- Carries a motor's rotor and drives a compressor crank and a fan at each end, at 1,400 rpm.
- Datum: middle of the rotor; front is positive.
- Rotor: 19.46 mm bore, 50 mm long, centred.
- Ball bearings: 15 mm bore, 11 mm wide. Their inner faces lie at +59 and −58.6 mm.
- Eccentrics: 12 mm bore, from ±73.5 to ±97 mm. Each is locked by an M5 set screw at ±92 mm; both screws point the same way.
- Fans: 21 mm long, from ±97 mm, driven by the shaft and backed up by E-clips for a 9 mm groove.
- Guards close the space at ±126 mm.
- Load: 890 N across the shaft at ±80 mm, and torque pulses of 4 N m.
- Quantity: 20,000 a year.

Every neighbour slides on from an end, so the diameters step down outward: 19.5 mm under the rotor, 15.01 mm at the bearings and 11.97 mm at the ends. I turn it from C45 bar and grind the seats between centres, which keeps them on one axis.

The 890 N acts up to 15.9 mm outside a bearing's middle. That bends the 15 mm seat to about 43 MPa, well within C45's strength. The bearings seat against shoulders 2.2 mm high.

A flat at each end, 5 mm from the axis, takes the set screw and also drives the fan. It starts at ±86 mm, so the inner half of each eccentric still sits on a full round. Both flats lie on the same side and can be milled in one clamping. The clip grooves start at ±118.4 mm, leaving 0.4 mm beyond the fans so that the clips always enter.

The part in CadQuery (millimetres):

```python
"""Shaft. Its front end points to +z."""

import cadquery as cq

CYLINDER_Y = 80  # middle of the motor to each cylinder
WEB_Y = 10
MAIN_BEARING = (15, 35, 11)
ROD_T = 12
JOURNAL_L = 12.5
COLLAR_T = 1
WEIGHT_T = 10
CRANK_BORE = 12
CRANK_Y = JOURNAL_L - ROD_T / 2  # the shaft's shoulder for the eccentric
CRANK_L = JOURNAL_L + COLLAR_T + WEIGHT_T
FAN_L = 21
SHAFT_D, SHAFT_SEAT_D, SHAFT_END_D, FLAT, CLIP_D, CLIP_T = 19.5, MAIN_BEARING[0] + 0.01, CRANK_BORE - 0.03, 5, 9, 1.1
END_FLOAT, CLIP_GAP = 0.4, 0.4  # the rear bearing sits this much nearer the middle, so that bolting the two bearing housings together never loads the balls; the clips always enter
SEAT_START, END_START = CYLINDER_Y - WEB_Y - MAIN_BEARING[2], CYLINDER_Y - CRANK_Y
FLAT_START = END_START + JOURNAL_L
CLIP_Y = END_START + CRANK_L + FAN_L + CLIP_GAP
SHAFT_END = CLIP_Y + 3.5


def revolved(*profile):
    """A solid of revolution through (radius, height) points."""
    return cq.Workplane("XZ").polyline(profile).close().revolve(360, (0, 0), (0, 1))


def shaft_profile(shoulder):
    """One half of the shaft as (radius, y), from its end to the main bearing's shoulder."""
    end, seat, body = SHAFT_END_D / 2, SHAFT_SEAT_D / 2, SHAFT_D / 2
    return [(end - 0.5, SHAFT_END), (end, SHAFT_END - 0.5), (end, END_START), (seat - 0.3, END_START), (seat, END_START - 0.8), (seat, shoulder),
            (body - 0.3, shoulder), (body, shoulder - 0.8)]


rear = [(r, -y) for r, y in reversed(shaft_profile(SEAT_START - END_FLOAT))]
shaft = revolved((0, SHAFT_END), *shaft_profile(SEAT_START), *rear, (0, -SHAFT_END))

# clip grooves and flats
groove = revolved((CLIP_D / 2, CLIP_Y), (7, CLIP_Y), (7, CLIP_Y + CLIP_T + 0.05), (CLIP_D / 2, CLIP_Y + CLIP_T + 0.05))
flat = cq.Workplane("XY", origin=(0, -FLAT - 2, FLAT_START)).box(SHAFT_D, 2, SHAFT_END, centered=(True, False, False))
for cutter in (groove, flat):
    shaft = shaft.cut(cutter).cut(cutter.mirror("XY"))

result = shaft
```
